Pulses sent into a live cockroach's antennae need a return path, which this electrode provides through the middle of the thorax. It enters the shell from straight above and reaches 4.5 mm below the surface, with only the lowest 2 mm electrically bare. A heap of epoxy, at most 1.3 mm high over the entry, seals the hole and holds the electrode. From there the conductor must leave almost level with the shell, toward a loop that flexes as the body bends. Electrode and loop are one unbroken wire, whose far end is soldered into a small tab on the abdomen. It carries 3 mA at most and stays in for weeks; 20 are made a year.

Body fluid and weeks of service call for stainless 316, and a hard-drawn wire is stiff enough to be pushed 4.5 mm through a prepared hole. I take 0.127 mm wire, 0.2 mm over its PFA coat, and strip the last 2 mm.

The straight leg is 4.8 mm, which leaves 0.3 mm above the shell before the bend. The bend is 85° at 0.6 mm radius, so its centre line leaves the bend at 0.3 + 0.6 = 0.9 mm. The wire's upper side is there at 1.0 mm, under the 1.3 mm heap.

The wire leaves 5° above level, with a 1.8 mm tail. A pull from the moving loop therefore acts along the shell and into the epoxy, not up the hole. Bending is done before insertion, so nothing is levered in the animal. The tail's end is only where the drawing stops: the wire is not cut there, but left long enough for the loop and the tab.

The part in CadQuery (millimetres):

```python
"""Common electrode: the wire's formed end. The origin is the buried tip and z points up, so the shell's surface is at z = 4.5."""

import math
import cadquery as cq

ELECTRODE_D = 0.2  # stock electrode wire: a hard-drawn core of 0.127 in PFA, drawn solid at its outer size
COMMON_DEPTH = 4.5
feed, angle, radius = COMMON_DEPTH + 0.3, 85, 0.6
last = 1.8


def bend_point(a):
    """A point on the bend's centre line, a degrees past its start."""
    a = math.radians(a)
    return radius * (1 - math.cos(a)), feed + radius * math.sin(a)


wire_path = (
    cq.Workplane("XZ")
    .lineTo(0, feed)
    .threePointArc(bend_point(angle / 2), bend_point(angle))
    .polarLine(last, 90 - angle)
)

result = cq.Workplane("XY").circle(ELECTRODE_D / 2).sweep(wire_path)
```
